- The back half of a toy robot's chromed head, seen through a clear dome.
- Heights are from the deck's top face, the rest from the head's vertical axis.
- Front half, met on the plane x = 0: 44 wide up to 10 high, leaning in to about 38 at the top, 24.8 high. A top plate 26 wide reaches 26, a knob 8.7 across on it reaches 33, and round ears centred 15 high reach y ±26.5.
- The front half has two pegs, 2.2 across and 2.5 long, at y ±12, 5.9 high.
- Deck: 1.4 thick, with a 30.2 hole and a slot 4.2 wide that runs fore and aft, out to 16.6 from the axis each way. The head must not turn in it.
- Dome inside: 38.7 radius about a point 1.5 above the deck.
- No working load; it must stay put when the toy is dropped.
- 50,000 a year.

This half only has to look right and stay fixed, so it is a hollow ABS moulding, metallised and cemented to its neighbours. The seam, the sockets, the neck and the underside of the shoulder above it must be masked from the coating, and so must the deck round its hole, because cement on the coating holds no better than the lacquer under it. The wall is 1.6 mm, and the mould opens straight back from the seam.

The back stands 26.5 mm behind the seam and slopes in to 18.5 at the top, well inside the dome. Knob, ears and top plate are halved by the seam, so none of them needs a slide.

A 30 mm neck drops into the deck's hole, and a wider shoulder above it rests on the deck. A key 4 mm wide sits in the slot and keeps the face forward. The two sockets are 1.85 mm across and 3 deep, in the shoulder at y ±15, 2.1 high. They line the halves up while the cement sets.

The sockets sit there for the sake of the chrome. At y ±12, 5.9 high, they would need posts to the back wall, solid and 4.6 mm thick where they meet it. The 1.6 mm wall takes only about 1 mm without a sink mark, and chrome shows every sink. The shoulder is 3.6 mm thick and hidden under the head. A socket for a 2.2 mm peg would leave only 0.5 mm of plastic beside it there; 1.85 mm leaves 0.7.

So the front half's designer is asked to move its pegs to y ±15, 2.1 high, and to thin them to 1.8 mm, still 2.5 long. Where the brief has them, they would reach into the empty head and line up nothing.

The top plate would sink too if it were solid, at nearly 3 mm thick. It is hollowed from inside to 1.6 mm, open to the seam so that the core still draws.

The part in build123d (millimetres):

```python
"""Head rear, built toward +x, which is the robot's rear here.

z = 0 is the ground under the toy; the deck's top face lies at z = 108.5.
"""

from functools import cache
from math import atan2, cos, degrees, radians, sin, tan
from build123d import *

WALL = 1.6
DRAFT = 0.7  # degrees
LEAD_IN = 0.3
COLLAR_Z = 108.5
HEAD_Z0, HEAD_CHEEK_Z, HEAD_Z1 = 111, 118.5, 133.3
HEAD_HALF_L, HEAD_TOP_HALF_L, HEAD_HALF_W, HEAD_LEAN, HEAD_SIDE_R = 26.5, 18.5, 22, 3.2, 78
EAR_Z, EAR_Y = 123.5, 26.5
KNOB_TOP, HEAD_KNOB_D, HEAD_PLATE_HALF_L, HEAD_PLATE_HALF_W = 141.5, 8.7, 12, 13
NECK_R = 15
EYE_Y, EYE_Z, EYE_W, EYE_H = 8.6, 126, 13, 11.4
MOUTH_Z, MOUTH_W, MOUTH_H = 115.4, 9, 4.4
HEAD_PEGS = [(-15, 110.6), (15, 110.6)]  # in the shoulder, hidden under the head
CUT, KEEP = Mode.SUBTRACT, Mode.INTERSECT


def polar(radius, angle, centre=(0, 0)):
    return centre[0] + radius * cos(radians(angle)), centre[1] + radius * sin(radians(angle))


def bearing(start, end):
    return degrees(atan2(end[1] - start[1], end[0] - start[0]))


def outline(points, inset=0):
    """A sketch through corners (x, y) or (x, y, radius), drawn in by inset."""
    if sum(a[0] * b[1] - b[0] * a[1] for a, b in zip(points, points[1:] + points[:1])) < 0:
        points = points[::-1]
    corners = []
    for before, here, after in zip(points[-1:] + points[:-1], points, points[1:] + points[:1]):
        turn = (bearing(here, after) - bearing(before, here) + 180) % 360 - 180
        at = polar(inset / cos(radians(turn / 2)), bearing(before, here) + turn / 2 + 90, here)
        corners.append((at, max(here[2] - inset * (1 if turn > 0 else -1), 0.8) if len(here) > 2 and inset else here[2] if len(here) > 2 else 0))
    with BuildSketch() as sketch:
        Polygon(*[at for at, _ in corners], align=None)
        for at, radius in corners:
            if radius:
                fillet(sketch.vertices().sort_by_distance((*at, 0))[0], radius)
    return sketch.sketch


def frame(x0, x1, y0, y1, radius=0):
    return outline([(x, y, radius) for x, y in ((x0, y0), (x1, y0), (x1, y1), (x0, y1))])


def block(sketch, start, end, plane=Plane.XY, draft=0):
    """The sketch extruded from one level of a plane to another; with draft it narrows on the way."""
    with BuildPart() as part:
        for face in sketch.faces():
            extrude(face if face.normal_at().Z > 0 else -face, abs(end - start), taper=draft)
    return plane.offset(start).location * (part.part if end > start else part.part.mirror(Plane.XY))


def turned(points, at=(0, 0), plane=Plane.XY):
    """A body of revolution about the plane's normal, from its half section (radius, level)."""
    section = outline(points).rotate(Axis.X, 90)
    with BuildPart() as part:
        revolve(section, Axis.Z)
    return plane.location * Pos(*at) * part.part


def post(at, start, end, diameter, plane=Plane.XY, draft=DRAFT):
    """A round post, or the pin that cores a hole: of that diameter at its end, and wider toward its start."""
    root = diameter / 2 + abs(end - start) * tan(radians(draft))
    return turned([(0, start), (root, start), (diameter / 2, end), (0, end)], at, plane)


def rod(at, start, end, diameter, plane=Plane.XY):
    return post(at, start, end, diameter, plane, 0)


def seat(at, mouth, end, diameter, plane=Plane.XY, draft=0):
    """The pin that cores a seat, with a lead-in at its mouth."""
    way, r = (1 if end > mouth else -1), diameter / 2 + abs(end - mouth) * tan(radians(draft))
    return turned([(0, mouth), (r + LEAD_IN, mouth), (r, mouth + way * LEAD_IN), (diameter / 2, end), (0, end)], at, plane)


def box(x0, x1, y0, y1, z0, z1):
    return block(frame(x0, x1, y0, y1), z0, z1)


def sideways(points, half_width, inset=0):
    """An outline in x and z, extruded to both sides."""
    return block(outline(points, inset), -half_width, half_width, Plane.XZ)


def pair(y):
    return -y, y


FRONT_HALF = box(0, 80, -80, 80, -10, 160)


def head_facets(inset=0):
    fall = HEAD_HALF_L * tan(radians(1))
    return sideways([(-9, HEAD_Z0 - 0.2), (HEAD_HALF_L, HEAD_Z0 + fall), (HEAD_HALF_L, HEAD_CHEEK_Z), (HEAD_TOP_HALF_L, HEAD_Z1 - fall),
                     (-9, HEAD_Z1)], 40, inset)


@cache
def head_body(inset=0):
    """Half of the head, or with an inset the room in it."""
    r = HEAD_SIDE_R - inset
    flank = [(0, HEAD_Z0 - 2), (r, HEAD_Z0 - 2), (r, HEAD_CHEEK_Z, 25), (r - HEAD_LEAN, HEAD_Z1 + 1), (0, HEAD_Z1 + 1)]
    with BuildPart() as head:
        add(head_facets(inset))
        for y in pair(HEAD_SIDE_R - HEAD_HALF_W):
            add(turned(flank).rotate(Axis.Z, 180).translate((0, y, 0)), mode=KEEP)
        k, top, under = HEAD_KNOB_D / 2, HEAD_Z1 + 1.2, COLLAR_Z - 1.4
        if inset:
            add(turned([(0, under - 3), (NECK_R - inset, under - 3), (NECK_R - inset, HEAD_Z0 + 3), (0, HEAD_Z0 + 3)]).rotate(Axis.Z, 180))
            add(turned([(0, HEAD_Z1 - 3), (k - inset, HEAD_Z1 - 3), (k - inset, KNOB_TOP - 2), (0, KNOB_TOP - inset)]).rotate(Axis.Z, 180))
            add(block(frame(*pair(HEAD_PLATE_HALF_W - inset), HEAD_Z1 - 4, top - inset), 0, HEAD_PLATE_HALF_L - inset, Plane.YZ, 1))  # hollows the top plate
            ear = [(0, 15), (3, 15), (3, EAR_Y - 4.2), (0, EAR_Y - 3.4)]
        else:
            add(turned([(0, under - 1), (NECK_R - LEAD_IN, under - 0.8), (NECK_R, under - 0.4), (NECK_R, COLLAR_Z),
                        (NECK_R + 2, COLLAR_Z + 0.15), (NECK_R + 2, HEAD_Z0 + 1), (0, HEAD_Z0 + 1)]).rotate(Axis.Z, 180))  # neck
            add(box(NECK_R - 1, NECK_R + 1.5, -2, 2, under - 0.5, COLLAR_Z + 0.5))
            add(block(frame(*pair(HEAD_PLATE_HALF_W), HEAD_Z1 - 1.2, top, 0.4), 0, HEAD_PLATE_HALF_L, Plane.YZ, 1))  # top plate
            add(turned([(0, HEAD_Z1), (k, HEAD_Z1), (k, top + 3), (k - 0.5, top + 3.5), (k, top + 4), (k, KNOB_TOP - 0.3, 0.6),
                        (0, KNOB_TOP)]).rotate(Axis.Z, 180))  # knob
            ear = [(0, 18), (5.5, 18), (5, EAR_Y - 2.8, 1), (2.9, EAR_Y - 2.5), (2.7, EAR_Y - 0.3, 0.6), (0, EAR_Y)]
        for side in pair(1):
            add(turned(ear, plane=Plane((0, 0, EAR_Z), x_dir=(-1, 0, 0), z_dir=(0, side, 0))))
        add(FRONT_HALF, mode=KEEP)
    return head.part


def face_openings(grow=0):
    with BuildSketch() as openings:
        with Locations(*[(y, EYE_Z) for y in pair(EYE_Y)]):
            Ellipse(EYE_W / 2 + grow, EYE_H / 2 + grow)
        with Locations((0, MOUTH_Z)):
            SlotOverall(MOUTH_W + 2 * grow, MOUTH_H + 2 * grow)
    return block(openings.sketch, 16, 30, Plane.YZ)


def head_half(front):
    with BuildPart() as half:
        add(head_body())
        add(head_body(WALL), mode=CUT)
        for at in HEAD_PEGS:  # no posts: they would sink the chromed wall
            add(rod(at, 0.5, -2.5, 1.8, Plane.YZ) if front else seat(at, 0, 3, 1.85, Plane.YZ), mode=Mode.ADD if front else CUT)
        if front:
            add(face_openings(), mode=CUT)
    return half.part


@cache
def make_head_rear():
    return head_half(False)


result = make_head_rear()
```
